A robot's shoulder housing has a slanted oval opening, closed by a plastic cap, and the joint between them must keep out mist and splashes. The housing's flat rim is about 138 x 109 mm outside, 5 mm wide at the flanks and 7 mm at the ends. Its outline is two arcs that meet in a blunt corner at each flank, slimmer than an ellipse. The cap's edge is an ellipse, 137.4 x 110.8 mm outside and 2.4 mm wide at the flanks. The cap's screws lie inside the oval and bear on metal stops, which leave a gap of 1 mm between rim and cap whatever the screws' torque. The cap comes off for service now and then, and 600 seals are needed a year.

The gap is fixed, so the seal must fill it with little force: a thin plastic cap would bow over hard rubber. Closed-cell EPDM foam, 1.5 mm thick, is squeezed by a third and takes up waviness in the cap's moulded edge. Open cells would soak up water.

It is a plain oval ring without screw holes. The outer edge follows the rim's two arcs, flush with the housing all round; an ellipse of 138.4 x 110 mm would stand out by up to 1.7 mm between ends and flanks. The inner edge keeps 1.4 mm or more away from the opening, so no foam hangs into the drive. That leaves a band about 3.6 mm wide all round.

With the cap's elliptical edge, the seal is not sure to keep splashes out. That edge bulges past the rim, and between flanks and ends as little as 0.4 mm of it lies over the rim to squeeze the foam. The cap's designer is asked to redraw it before the mould is made, so that it follows the rim's two arcs too, with at least 2 mm over the rim everywhere. The seal is drawn to suit that edge.

Die cutting from sheet suits a flat, soft ring, and a simple steel-rule die is enough.

CAD program (FreeCAD, mm):

```python
"""Shoulder cap gasket."""

import math
import FreeCAD as App
import Part
from FreeCAD import Vector

HOUSING_R = 55  # both barrels
RIM = 12  # height at which the rim's slanted plane cuts the joint's axis, from where the barrels' axes meet
GASKET_T = 1.5
GASKET_W = 3.6  # of the rim's 5 at the flanks


def rim_outline(inset=0):
    """The housing's rim, laid flat with x up the slope. Two barrels are cut on the slant, so it is what their two ellipses have in common."""
    ellipses = []
    for side in (1, -1):
        center = Vector(side * RIM / math.sqrt(2), 0, 0)
        ellipse = Part.Ellipse(center, HOUSING_R * math.sqrt(2) - inset, HOUSING_R - inset)
        ellipses.append(Part.Face(Part.Wire(ellipse.toShape())))
    return ellipses[0].common(ellipses[1]).Faces[0]


gasket = rim_outline().extrude(Vector(0, 0, GASKET_T))
gasket = gasket.cut(rim_outline(GASKET_W).extrude(Vector(0, 0, GASKET_T)))

result = gasket
Part.show(result)
```
